In a patient hoist, a gearmotor drives the belt shaft through one pair of spur gears. The pinion is settled; the wheel on the belt shaft is wanted.

Axial positions are from the outer face of the bearing plate.

- Pinion: 20 teeth, module 1.5, 20 degrees, from 1 to 21 mm. Centre distance 49.5 mm.
- Shaft: 20 h6, with a 6 × 6 × 18 mm key.
- The wheel is clamped between the bearing's inner ring, 27 mm across and flush with the plate, and a spool hub at 20 mm. It must not rub on the plate or the bearing's outer ring.
- Torque: 36 N m with a 120 kg patient, 44 N m at the motor's limit.
- Duty: 2,500 lifts and lowerings a year, about four turns each way.
- Quantity: 300 a year.

The centre distance fixes the tooth count: 2 × 49.5 / 1.5 - 20 = 46 teeth, a ratio of 2.3.

Of the 20 mm between bearing and spool, 18 mm go to the teeth. The other 2 mm are a hub, 27 mm across, that touches only the bearing's inner ring and keeps the teeth off the plate. The teeth lie fully within the pinion's width.

At 36 N m the tooth force is 36 / 0.0345 / cos 20° = 1,110 N. Bending is mild, but the contact pressure against the small pinion comes to about 790 MPa. That is too much for mild steel over some 20,000 turns a year, so the wheel is 42CrMo4.

It is turned, hobbed and given a keyway. Hobbing needs only a standard module 1.5 cutter. The 20.02 mm bore slips onto the shaft, and the teeth are thinned by 0.1 mm for backlash.

The part in CadQuery (millimetres):

```python
"""Winder gear."""

import math
import cadquery as cq

SHAFT_D = 20
MODULE = 1.5
WHEEL_TEETH = 46
BACKLASH = 0.1
WHEEL_GEAR_W = 18
BULKHEAD_X = (-139, 119)
BELT_X = 170
SPOOL_CHEEK = 5.5
SPOOL_ROOM = 47
SPOOL_HUB = 2
SPOOL_FLOOR = SPOOL_HUB + SPOOL_CHEEK
SPOOL_X = BELT_X - SPOOL_ROOM / 2 - SPOOL_FLOOR


def polar(r, angle):
    return r * math.cos(math.radians(angle)), r * math.sin(math.radians(angle))


KEY_W = 6
HUB_KEYWAY = (KEY_W, 12.8)


def keyway(width, top, length):
    return cq.Workplane("XY").box(top, width, length, centered=(False, True, False))


def gear_outline(teeth):
    """Involute teeth of 20 degrees, the first on x."""
    pitch = MODULE * teeth / 2
    base, root, tip = pitch * math.cos(math.radians(20)), pitch - 1.25 * MODULE, pitch + MODULE
    involute = lambda r: math.degrees(math.sqrt(r * r - base * base) / base - math.acos(base / r))
    half = math.degrees((math.pi * MODULE / 2 - BACKLASH) / (2 * pitch)) + involute(pitch)
    start = max(base, root)
    flank = [(r, half - involute(r)) for r in (start, (2 * start + tip) / 3, tip)]
    outline = cq.Workplane("XY").moveTo(*polar(root, -flank[0][1]))
    for k in range(teeth):
        middle = k * 360 / teeth
        rising = [polar(r, middle - a) for r, a in flank]
        falling = [polar(r, middle + a) for r, a in reversed(flank)]
        if root < start:
            outline = outline.lineTo(*rising[0])
        outline = (
            outline.threePointArc(rising[1], rising[2])
            .threePointArc(polar(tip, middle), falling[0])
            .threePointArc(falling[1], falling[2])
        )
        if root < start:
            outline = outline.lineTo(*polar(root, middle + flank[0][1]))
        outline = outline.threePointArc(
            polar(root, middle + 180 / teeth), polar(root, middle + 360 / teeth - flank[0][1])
        )
    return outline.close()


GEAR_HUB = SPOOL_X - BULKHEAD_X[1] - WHEEL_GEAR_W

gear = (
    gear_outline(WHEEL_TEETH)
    .extrude(WHEEL_GEAR_W)
    .translate((0, 0, GEAR_HUB))
    .union(cq.Workplane("XY").circle(13.5).extrude(GEAR_HUB))
    .cut(cq.Workplane("XY").circle(SHAFT_D / 2 + 0.01).extrude(GEAR_HUB + WHEEL_GEAR_W))
    .cut(keyway(*HUB_KEYWAY, GEAR_HUB + WHEEL_GEAR_W))
)

result = gear
```
